Stray magnetic fields from outside can upset the angle sensor of a servo motor's encoder. We need a cover over the back of its circuit board to keep them out, 20,000 a year.

The board is 54 mm across. Three M3 screws with 5.5 mm heads hold it, on a 46 mm circle, the first one straight up from the centre. A wire header of 12 × 3.5 mm is centred 7 mm from the middle toward that first screw, with its long side level. The plug in it stands 7 mm above the board, and a fitter has to grip it with his fingers. The space is dry and closed, and reaches about 100 °C.

To lead a field round the sensor the cover has to be magnetic itself, so it is mild steel, DC01, 0.6 mm thick. It is drawn as a shallow hat and zinc plated.

The rim is as wide as the board, 54 mm, and has three 3.4 mm holes, so the board's own screws hold it. The dome is 33 mm inside and 34.2 outside, which leaves flat rim under the screw heads.

Its height follows from the plug. At 4 mm overall, 3 mm of the plug still stands above it for fingers to grip. A window of 15 × 5.9 mm clears the header by 1.5 mm at its ends and 1.2 at its sides, so the opening in the shield stays small. Inside bends of 1.2 mm, twice the sheet, suit the draw.

The part in CadQuery (millimetres):

```python
"""Magnetic shield."""

import cadquery as cq

M3_HOLE = 3.4
ENCODER_D = 54
ENCODER_PCD = 46
ENCODER_ANGLE = 90
COVER_T, COVER_D, COVER_H, COVER_BEND = 0.6, 33, 3.4, 1.2  # low, so that fingers reach the plug
SOCKET_Y = 7
SOCKET_L = 12
SOCKET_W = 3.5


def cover_section(rim):
    """Half a section through the axis, with corners (radius, z)."""
    wall = COVER_D / 2
    return (
        cq.Workplane("XZ")
        .moveTo(0, COVER_H)
        .lineTo(wall - COVER_BEND, COVER_H)
        .tangentArcPoint((wall, COVER_H - COVER_BEND), relative=False)
        .lineTo(wall, COVER_BEND + COVER_T)
        .tangentArcPoint((wall + COVER_BEND + COVER_T, 0), relative=False)
        .lineTo(rim, 0)
        .lineTo(rim, COVER_T)
        .lineTo(wall + COVER_T + COVER_BEND, COVER_T)
        .tangentArcPoint((wall + COVER_T, COVER_T + COVER_BEND), relative=False)
        .lineTo(wall + COVER_T, COVER_H - COVER_BEND)
        .tangentArcPoint((wall - COVER_BEND, COVER_H + COVER_T), relative=False)
        .lineTo(0, COVER_H + COVER_T)
        .close()
    )


encoder_screws = (
    cq.Workplane("XY")
    .polarArray(ENCODER_PCD / 2, ENCODER_ANGLE, 360, 3)
    .circle(M3_HOLE / 2)
    .extrude(COVER_H + COVER_T)
)

cover_window = (
    cq.Workplane("XY")
    .center(0, SOCKET_Y)
    .rect(SOCKET_L + 2 * 1.5, SOCKET_W + 2 * 1.2)
    .extrude(COVER_H + COVER_T)
    .edges("|Z")
    .fillet(1)
)

cover = (
    cover_section(ENCODER_D / 2)
    .revolve(360, (0, 0), (0, 1))
    .cut(encoder_screws)
    .cut(cover_window)
)

result = cover
```
